This is the core of a 23 x 12 mm micro servo: it holds the motor, angle sensor and gear axes in line. Take x from the output axis, positive to the lead, and z from the servo's underside. The case centre is at x -5.65, its joints at z 7.25 and 19.

From below come a 12 mm motor at x -10.8, face at z 17.8, with a 1 mm dowel at x -14.1 and a 2.2 mm pinion reaching z 20.15; and an 8.4 mm sensor on the output axis, face at z 17.5, with a 3 mm pilot, a 1 mm peg at x 3 and a 1.6 mm shaft.

Above, a 1.2 mm pin at x -6.45 carries a 7.33 mm wheel at z 19.6 to 20.1. A 1 mm pin at x -11.05 carries a gear, hollow to 4.3 mm, resting at z 21.7. A 3 x 7 x 2 bearing sits at z 20.3 under 85 N. The cover's room is 10.8 wide, and that of the cup below is 10.6. Four M1.2 screws pass at 20.7 x 9.7. We build 4,000 a year.

All gear centres depend on this part, so one piece of 6061-T6 carries the motor bore, the bearing's post and the pin seats. It is milled and bored in two set-ups, the pin seats are reamed, and it is anodised red with the post and the pin seats masked, since a coat of 0.01 would make the post about 0.01 thicker, too thick for the bearing. Seats of 1.19 and 0.99 hold the pins by a press of 0.01, and are placed from the output's axis in a zone of 0.01.

The second pin stands nearly over the motor pinion, so a 4 mm tower bridges it, hollowed to 2.8 below. One side is cut flat, 0.8 from the tower's axis, which, with the hollow, clears the 7.33 wheel by 0.35 at the wheel's own height, and by 0.24 at the edge of the hollow's roof above it.

The bearing slides on a 2.994 post, bored 1.8 for the sensor's shaft. At 85 N it bends with 94 N mm / 2.3 mm³ = 41 MPa above its 4 mm foot.

The motor bore is 12.04, for bonding. It breaks through the sides, so 3 mm slots cut the feather edges back to where the wall is 0.17 thick. Only 0.43 is left between this bore and the sensor's bay. A lip 10.76 wide centres the cover.

The part in FreeCAD (millimetres):

```python
"""Middle case. Here x runs from the case's centre, so the output axis is at x 5.65; z runs from the servo's underside."""

import FreeCAD as App
import Part
from FreeCAD import Vector

LENGTH, WIDTH, CORNER = 23, 12, 0.9
CUP_TOP = 7.25
SEAM = 19
TOP = 26
SLOT_W = 3
SLOT_TOP = 18.3
SLOT_DEPTH, SLOT_CORNER = 1.5, 1.25  # its end over the motor
LEAD_IN = 0.3
FINE_LEAD_IN = 0.1
MOTOR_CENTRES, FINE_CENTRES, LAST_CENTRES = 4.35, 4.6, 6.45  # in the last two meshes the pinion's shift spreads the centres by half a module
MOTOR_X = -5.15
MID_X = MOTOR_X + MOTOR_CENTRES
TOWER_X, OUT_X = MID_X - FINE_CENTRES, MID_X + LAST_CENTRES
MOTOR_TOP = 17.8
MOTOR_BORE = 12.04
DOWEL_R = 3.3
DOWEL_D = 1
DOWEL_SEAT = 1.1
MID_PIN_D, MID_PIN_L, TOWER_PIN_D, TOWER_PIN_L, PIN_TOP = 1.2, 7.5, 1, 5, 25.6
PIN_PRESS = 0.01
SHIM_T = 0.1
DECK, LIP_TOP, LIP_IN, PIN_BOSS_D, PIN_BOSS_TOP = 19.3, 20.6, 4.7, 2.8, 19.5
PINION_ROOM, PINION_ROOF = 2.8, 20.3
TOWER_D, TOWER_TOP, TOWER_FLAT = 4, 21.6, 0.8
LOWER_BEARING, LOWER_Z = (3, 7, 2), 20.3
RING_RELIEF = 0.1
POST_D = LOWER_BEARING[0] - 0.006
POST_FOOT, POST_TOP, POST_BORE = 4, 22.2, 1.8
ROOM_R = 5.4
LIP_PLAY = 0.02
SCREW_X, SCREW_Y = 20.7, 9.7
SCREW_HOLE = 1.3
BAY_END, BAY_DIAGONAL, BAY_CORNER = 10.75, 13.5, 2.2
POT_BAY_X, POT_BAY_Y, POT_SEAT = 1.3, 4.7, 17.5
CUP_BAY_Y = 5.3
RIB_X0, RIB_X1, RIB_H = 3.5, 7.2, 1.2
PILOT_HOLE = 3
PILOT_H = 0.8
PEG_HOLE = 1.1
PEG_X = 3
PIN_SEATS = [(MID_X, PIN_BOSS_TOP, 1, MID_PIN_D - PIN_PRESS, PIN_BOSS_TOP - PIN_TOP + MID_PIN_L),
             (TOWER_X, TOWER_TOP, 1, TOWER_PIN_D - PIN_PRESS, TOWER_TOP - PIN_TOP + TOWER_PIN_L),
             (MOTOR_X - DOWEL_R, MOTOR_TOP, -1, DOWEL_D - PIN_PRESS, DOWEL_SEAT)]


def round_corners(prism, radius):
    """Fillet the upright edges of a prism."""
    return prism.makeFillet(radius, [e for e in prism.Edges if e.BoundBox.ZLength > 0.1])


def chamfer_top(shape, size):
    top = shape.BoundBox.ZMax
    return shape.makeChamfer(size, [e for e in shape.Edges if e.BoundBox.ZMin > top - 0.01])


def bay(half_width, start, bottom, top):
    """Room whose cable end is cut back round the screws."""
    side = [(start, half_width), (BAY_DIAGONAL - half_width, half_width), (BAY_END, BAY_DIAGONAL - BAY_END)]
    corners = [(x, -y) for x, y in side] + side[::-1]
    points = [Vector(x, y, bottom) for x, y in corners]
    face = Part.Face(Part.makePolygon(points + points[:1]))
    return round_corners(face.extrude(Vector(0, 0, top - bottom)), BAY_CORNER)


def oval(x0, x1, radius, bottom, top):
    outline = [
        Part.LineSegment(Vector(x0, -radius, bottom), Vector(x1, -radius, bottom)),
        Part.Arc(Vector(x1, -radius, bottom), Vector(x1 + radius, 0, bottom), Vector(x1, radius, bottom)),
        Part.LineSegment(Vector(x1, radius, bottom), Vector(x0, radius, bottom)),
        Part.Arc(Vector(x0, radius, bottom), Vector(x0 - radius, 0, bottom), Vector(x0, -radius, bottom)),
    ]
    face = Part.Face(Part.Wire([edge.toShape() for edge in outline]))
    return face.extrude(Vector(0, 0, top - bottom))


def cylinder(x, diameter, bottom, top, y=0):
    return Part.makeCylinder(diameter / 2, top - bottom, Vector(x, y, bottom))


def lead_in_hole(x, mouth, way, diameter, depth, lead_in):
    """Blind hole with a 45 degree lead-in; way is the side its mouth faces, 1 up or -1 down."""
    base, direction = Vector(x, 0, mouth), Vector(0, 0, -way)
    hole = Part.makeCylinder(diameter / 2, depth, base, direction)
    return hole.fuse(Part.makeCone(diameter / 2 + lead_in, diameter / 2, lead_in, base, direction))


body = Part.makeBox(LENGTH, WIDTH, SEAM - CUP_TOP, Vector(-LENGTH / 2, -WIDTH / 2, CUP_TOP))
case = round_corners(body, CORNER)

# lip that locates the cover before it reaches the pins
lip = chamfer_top(oval(MOTOR_X, OUT_X, ROOM_R - LIP_PLAY, SEAM, LIP_TOP), LEAD_IN)
case = case.fuse(lip)
case = case.cut(oval(MOTOR_X, OUT_X, LIP_IN, DECK, LIP_TOP))

# tower over the motor pinion, cut back for the first wheel
tower = cylinder(TOWER_X, TOWER_D, DECK, TOWER_TOP)
tower = tower.cut(Part.makeBox(TOWER_D, TOWER_D, TOWER_TOP - DECK, Vector(TOWER_X + TOWER_FLAT, -TOWER_D / 2, DECK)))
case = case.fuse(tower)

# boss of the middle pin
case = case.fuse(cylinder(MID_X, PIN_BOSS_D, DECK, PIN_BOSS_TOP))

# post of the lower bearing
foot = cylinder(OUT_X, POST_FOOT, DECK, LOWER_Z - SHIM_T)
post = chamfer_top(cylinder(OUT_X, POST_D, DECK, POST_TOP), LEAD_IN)
case = case.fuse(foot.fuse(post))

# the bay leaves two ribs of this pad, which locate the cup
rib_y = CUP_BAY_Y - LIP_PLAY
pad = Part.makeBox(RIB_X1 - RIB_X0, 2 * rib_y, RIB_H, Vector(RIB_X0, -rib_y, CUP_TOP - RIB_H))
pad = pad.makeChamfer(LEAD_IN, [e for e in pad.Edges
                                if e.BoundBox.XLength > 1 and e.CenterOfMass.z < CUP_TOP - RIB_H / 2])
case = case.fuse(pad).removeSplitter()
case = case.cut(bay(POT_BAY_Y, POT_BAY_X, POT_SEAT - SEAM, POT_SEAT))

# motor bore
case = case.cut(lead_in_hole(MOTOR_X, CUP_TOP, -1, MOTOR_BORE, MOTOR_TOP - CUP_TOP, FINE_LEAD_IN))

# its two slots
for y in (WIDTH / 2 - SLOT_DEPTH, SLOT_DEPTH - WIDTH / 2 - WIDTH):
    slot = Part.makeBox(SLOT_W, WIDTH, SEAM, Vector(MOTOR_X - SLOT_W / 2, y, SLOT_TOP - SEAM))
    case = case.cut(round_corners(slot, SLOT_CORNER))

case = case.cut(cylinder(MOTOR_X, PINION_ROOM, MOTOR_TOP, PINION_ROOF))

# pilot seat of the potentiometer
case = case.cut(lead_in_hole(OUT_X, POT_SEAT, -1, PILOT_HOLE, PILOT_H + RING_RELIEF, LEAD_IN))

for x, mouth, way, diameter, depth in PIN_SEATS:
    case = case.cut(lead_in_hole(x, mouth, way, diameter, depth, FINE_LEAD_IN))

# sensor shaft, peg and screw holes
case = case.cut(cylinder(OUT_X, POST_BORE, 0, TOP))
case = case.cut(cylinder(OUT_X + PEG_X, PEG_HOLE, 0, TOP))
for x in (-SCREW_X / 2, SCREW_X / 2):
    for y in (-SCREW_Y / 2, SCREW_Y / 2):
        case = case.cut(cylinder(x, SCREW_HOLE, 0, TOP, y))

result = case.removeSplitter()
Part.show(result)
```
